Eight of these in a row spray deionised water at 1.7 to 2.1 bar over a cassette of spinning wafers, and together they may pass no more than 8.5 l/min. Each screws into an M8 hole in a manifold, at 17 mm pitch, and the hole opens into the water gallery 8.75 mm above the manifold's face; below that face the nozzle passes a 13 mm hole to the bowl's inner wall, 13.7 mm away, and must not stand out into the bowl. A separate swirl core, 4.08 mm across and 2 mm long, is pressed in from the gallery's side until its underside lies 7.2 mm below the face. Nothing may shed particles or ions into the water, and 2,400 nozzles are needed a year.

At 2,400 a year a small mould pays, and PVDF is clean enough for deionised water. The thread forms between two mould halves. One core pin makes bore and orifice, another the mouth, so the bore widens toward the top and the pin draws out.

The orifice is 1.4. At 2.1 bar water would leave at 20.5 m/s; with a discharge coefficient of about 0.5 that gives 0.5 × 1.54 mm² × 20.5 m/s = 0.95 l/min, or 7.6 for eight, still to be tested. The core sits on a small shoulder in a 4.0 seat, gripped by 0.08. Beyond the orifice the mouth opens at 80°, to leave the swirling cone room.

The 10 mm body stops on the manifold's face and ends flush with the bowl's wall. Its thread ends 7 above the face, short of the gallery. Any drip past the thread falls into the bowl, so it needs no seal. Two flats, 8 apart, take a spanner.

The part in FreeCAD (millimetres):

```python
"""Nozzle. Full cone."""

import math
import FreeCAD as App
import Part
from FreeCAD import Vector

BOWL_BORE = 246
PAD_R = 135
GASKET_SET = 1.7
MANIFOLD_R = PAD_R + GASKET_SET
NOZZLE_D, NOZZLE_THREAD, NOZZLE_TOP, NOZZLE_TIP, ORIFICE, SPRAY_ANGLE = 10, 8, 7, BOWL_BORE / 2 - MANIFOLD_R, 1.4, 80
SWIRL_D = 4
SWIRL_L = 2
SWIRL_Z = NOZZLE_TIP + 6.5


def block(x, y, z):
    """A box between two values of each axis."""
    return Part.makeBox(abs(x[1] - x[0]), abs(y[1] - y[0]), abs(z[1] - z[0]), Vector(min(x), min(y), min(z)))


def turned(profile):
    """A profile (radius, z), revolved about z."""
    points = [Vector(r, 0, z) for r, z in profile]
    face = Part.Face(Part.makePolygon(points + points[:1]))
    return Part.makeSolid(face.revolve(Vector(0, 0, 0), Vector(0, 0, 1), 360))


NOZZLE_SIDE = [(NOZZLE_THREAD / 2 - 0.7, NOZZLE_TOP), (NOZZLE_THREAD / 2, NOZZLE_TOP - 0.7), (NOZZLE_THREAD / 2, 2), (3.2, 1.2), (3.2, 0), (NOZZLE_D / 2, 0), (NOZZLE_D / 2, NOZZLE_TIP)]
NOZZLE_MOUTH = [(ORIFICE / 2 + 2 * math.tan(math.radians(SPRAY_ANGLE / 2)), NOZZLE_TIP), (ORIFICE / 2, NOZZLE_TIP + 2)]
NOZZLE_BORE = [(ORIFICE / 2, NOZZLE_TIP + 3.2), (1.7, NOZZLE_TIP + 4.3), (1.75, SWIRL_Z), (SWIRL_D / 2, SWIRL_Z), (SWIRL_D / 2, SWIRL_Z + SWIRL_L), (2.1, SWIRL_Z + SWIRL_L + 0.5), (2.25, NOZZLE_TOP)]

nozzle = turned(NOZZLE_SIDE + NOZZLE_MOUTH + NOZZLE_BORE)
for s in (-1, 1):
    nozzle = nozzle.cut(block((s * 4, s * NOZZLE_D), (-NOZZLE_D, NOZZLE_D), (NOZZLE_TIP, NOZZLE_TIP + 5)))  # spanner flats

result = nozzle.removeSplitter()
Part.show(result)
```
